- Job: fixed axle for a track roller under a mower's track beam.
- The beam is a channel: flanks 5 thick, 140 apart inside, with an 11 mm hole each side for an M10 class 8.8 bolt.
- Datum: mid-length. The roller turns on two 6204 bearings (bore 20, width 14, inner ring 28.6 outside), with outer faces at ±68.
- A support ring, 20 x 28 x 2, lies between each bearing and its flank.
- Worst load: 2,100 N, half the machine on one roller when the track bridges a stone.
- Mud and water. 2,400 a year.

The axle also has to keep the flanks apart, so it is 140 mm long and the bolts pull the flanks on to its ends. Each end is tapped M10 in a 28 mm deep hole.

The bolts have play in their 11 mm holes, so friction must carry the load. An M10 bolt clamps with about 25 kN; at a friction of 0.15 that holds 3.7 kN, where one end sees 1.05 kN.

I turn it from C45. The seats are 20.01 mm for a light press in the bearings. Between them the shaft is 25 mm, which leaves a 2.5 mm shoulder for each inner ring at ±54. Bearing and support ring then just fill the 16 mm to the flank.

The bearings sit close to the flanks, so bending is small: 1,050 N x 9 mm on a 20 mm end with a 10 mm hole gives 13 N/mm².

The part in CadQuery (millimetres):

```python
"""Roller axle."""

import cadquery as cq

LEAD_IN = 0.5
FOLDED = 5
ROLLER_W = 136
BEAM_W = 150
B6204 = (20, 28.6, 47, 14)
TIGHT = 0.012
AXLE_D, END_TAP = 25, 28


def axle(length, wheel):
    r, collar = (B6204[0] + TIGHT) / 2, wheel / 2 - B6204[3]
    return (
        cq.Workplane("XY")
        .cylinder(length, r)
        .union(cq.Workplane("XY").cylinder(2 * collar, AXLE_D / 2))
        .faces(">Z").workplane(origin=(0, 0, 0)).hole(10, END_TAP)
        .faces("<Z").workplane(origin=(0, 0, 0)).hole(10, END_TAP)
        .faces("<Z or >Z").edges().chamfer(LEAD_IN)
    )


result = axle(BEAM_W - 2 * FOLDED, ROLLER_W)
```
